A brushless motor is to be held in line with the roller that it drives. Datum: the common axis, at the end face of the beam that carries the part; distances run outward toward the motor, y across, z up, in mm.

- Beam end: z 29 to 41, M4 threads at y ±18 and two 4 mm dowels at y ±8, all at z 35. The dowels stand 6 proud.
- Motor: 70 square, with a 64 mm spigot 2 long. It has 5.5 mm holes on an 82 mm circle at 45°, in a 7 mm flange.
- Its shaft projects 25 from the flange. A coupling hub occupies 3 to 15 on the roller's side of the datum and should be filled.
- Load: the motor's 7.3 N and a peak torque of 0.5 N m.
- Quantity: 20 a year.

The coupling limits the thickness: 25 mm of shaft less 15 mm leaves at most 10 mm. I use 8 mm, so the shaft fills the 12 mm hub and reaches 2 mm beyond it.

The part is a plate of aluminium 6061-T6, milled to 76 × 79 mm. It frames the 70 mm motor by 3 mm at the sides and ends level with the beam's top. A 64 mm bore centres the spigot and leaves 6 mm of metal at each side. The motor's screws go into four M5 threads cut through the plate.

The two M4 beam screws lie partly behind the motor's flange, so their heads are sunk 4.4 mm and go in before the motor. Dowels set the alignment, one in a reamed hole and one in a slot pointing at it. At 16 mm apart they take the peak torque with 500/16 = 31 N each.

The model, in FreeCAD:

```python
"""Motor plate. x = 0 is the beam's end face, and outward, toward the motor, is -x."""

import math
import FreeCAD as App
import Part
from FreeCAD import Vector

LEAD_IN = 0.5  # chamfer on seats and shaft ends
DOWEL_LEAD_IN = 0.3
DOWEL_D = 4
DOWEL_PLAY, DOWEL_FLOAT = 0.04, 2  # across and along the slot that takes the second dowel of a pair
CHEEK_RISE = 29
BEAM_T = 12
MOUNT_W, MOUNT_T = 76, 8
MOUNT_SCREWS, MOUNT_DOWELS = (-18, 18), (-8, 8)
MOTOR_CIRCLE = 82
MOTOR_SPIGOT = 64
MOTOR_HOLES = [(MOTOR_CIRCLE / 2 * math.cos(math.radians(a)), MOTOR_CIRCLE / 2 * math.sin(math.radians(a))) for a in (45, 135, 225, 315)]
RIGHT = Vector(1, 0, 0)
CLEARANCE = {3: 3.4, 4: 4.5, 5: 5.5, 6: 6.6}
COUNTERBORE = {3: (6, 3.4), 4: (8, 4.4), 5: (10, 5.5), 6: (11, 6.5)}


def drilled(d, depth, mouth):
    return Part.makeCylinder(d / 2, depth, mouth, RIGHT)


def slot(mouth):
    """A slot along y that runs through the plate from its mouth."""
    x, y, z = mouth
    r, half = (DOWEL_D + DOWEL_PLAY) / 2, DOWEL_FLOAT / 2
    a, b = Vector(x, y - half, z - r), Vector(x, y + half, z - r)
    c, d = Vector(x, y + half, z + r), Vector(x, y - half, z + r)
    section = Part.Wire([
        Part.LineSegment(a, b).toShape(),
        Part.Arc(b, Vector(x, y + half + r, z), c).toShape(),
        Part.LineSegment(c, d).toShape(),
        Part.Arc(d, Vector(x, y - half - r, z), a).toShape(),
    ])
    return Part.Face(section).extrude(RIGHT * MOUNT_T)


def mouth_edges(shape, mouth):
    """The edges around a mouth on the motor side."""
    return [e for e in shape.Edges
            if abs(e.CenterOfMass.x - mouth.x) < 0.01 and (e.CenterOfMass - mouth).Length < DOWEL_D]


spigot = Vector(-MOUNT_T, 0, 0)
screws = [Vector(-MOUNT_T, y, CHEEK_RISE + BEAM_T / 2) for y in MOUNT_SCREWS]
# A reamed hole locates the piece on one dowel. A slot that points at that hole clocks it on the other, whatever their distance.
first, second = [Vector(-MOUNT_T, y, CHEEK_RISE + BEAM_T / 2) for y in MOUNT_DOWELS]

holes = [drilled(MOTOR_SPIGOT, MOUNT_T, spigot)]
holes += [drilled(5, MOUNT_T, Vector(-MOUNT_T, y, z)) for y, z in MOTOR_HOLES]
holes += [drilled(CLEARANCE[4], MOUNT_T, mouth) for mouth in screws]
holes += [drilled(*COUNTERBORE[4], mouth) for mouth in screws]
holes += [drilled(DOWEL_D, MOUNT_T, first), slot(second)]

plate = Part.makeBox(MOUNT_T, MOUNT_W, MOUNT_W / 2 + CHEEK_RISE + BEAM_T, Vector(-MOUNT_T, -MOUNT_W / 2, -MOUNT_W / 2))
for hole in holes:
    plate = plate.cut(hole)

plate = plate.makeChamfer(LEAD_IN, mouth_edges(plate, spigot))
plate = plate.makeChamfer(DOWEL_LEAD_IN, mouth_edges(plate, first) + mouth_edges(plate, second))

result = plate
Part.show(result)
```
